- Lets a thigh cuff be shifted 25 mm forward or back from its middle setting, then locked by one cam lever.
- Datum: the lever's M6 stud. The stud carries a square nut, 10 across and 5 thick, and ends 10 mm above the bearing faces.
- Two fixed faces at one level support the piece: a guide groove 36.1 wide, from 7 ahead of the stud to 27 behind it, and a bar from 40 to 8 ahead.
- The cuff's metal stay lies flat on the opposite side. At the middle setting its four M5 clearance holes are 21 ahead and 5 behind, 12 above and below.
- The cuff pushes fore and aft with 740 N; the lever clamps with 4 kN.
- Left and right legs use the same item. 120 a year.

The slide is a 96 x 36 x 11 mm block of 6061-T6, milled from flat bar. The 11 mm thickness keeps the stud's end 1 mm below the cuff's stay.

A 6.1 mm slot gives the stud its 50 mm of travel. Above a 5 mm floor it widens to a pocket 10.4 mm wide and 68 mm long, which stops the square nut from turning as it runs along. The nut bears on about 39 mm² of floor: 4 kN gives 103 MPa, which 6061 carries.

Clamped between nut and supports, the slide has two friction faces. At 0.15 they hold 1.2 kN against 740 N.

The length comes from the supports. Shifted fully back, the slide still covers 15 mm of the front bar as well as the whole guide, so it can't rock. The stay's four M5 threads run through the full thickness, outside the nut's pocket.

The part in OpenSCAD (millimetres):

```openscad
// Cuff slide.
// Carries the thigh cuff fore and aft and bears on both its guide and the inner bar;
// a square nut runs in its stepped slot.

$fn = 96;

CUFF_BOLT = [-7, -148];
THIGH_CUFF_RANGE = [-25, 25];
CUFF_SLIDE_L = 96;
CUFF_SLIDE_W = 36;
CUFF_SLIDE_T = 11;
NUT_FLOOR = 5;
CUFF_SCREWS = [for (y = [-28, -2], z = [-12, 12]) [y, z]];
eps = 0.01;

// A slot between two centres.
module slot(a, b, width) {
    hull()
        for (p = [a, b])
            translate(p) circle(d = width);
}

module rounded_rectangle(length, width, r) {
    offset(r = r)
        square([length - 2 * r, width - 2 * r], center = true);
}

module cuff_slide() {
    difference() {
        linear_extrude(CUFF_SLIDE_T)
            rounded_rectangle(CUFF_SLIDE_L, CUFF_SLIDE_W, 5);

        translate([0, 0, -eps])
            linear_extrude(CUFF_SLIDE_T + 2 * eps)
                slot([THIGH_CUFF_RANGE[0], 0], [THIGH_CUFF_RANGE[1], 0], 6.1);

        translate([0, 0, NUT_FLOOR])
            linear_extrude(CUFF_SLIDE_T)
                rounded_rectangle(68, 10.4, 3.2);

        for (s = CUFF_SCREWS)
            translate([s[0] - CUFF_BOLT[0], s[1], -eps])
                cylinder(d = 5, h = CUFF_SLIDE_T + 2 * eps);
    }
}

cuff_slide();
```
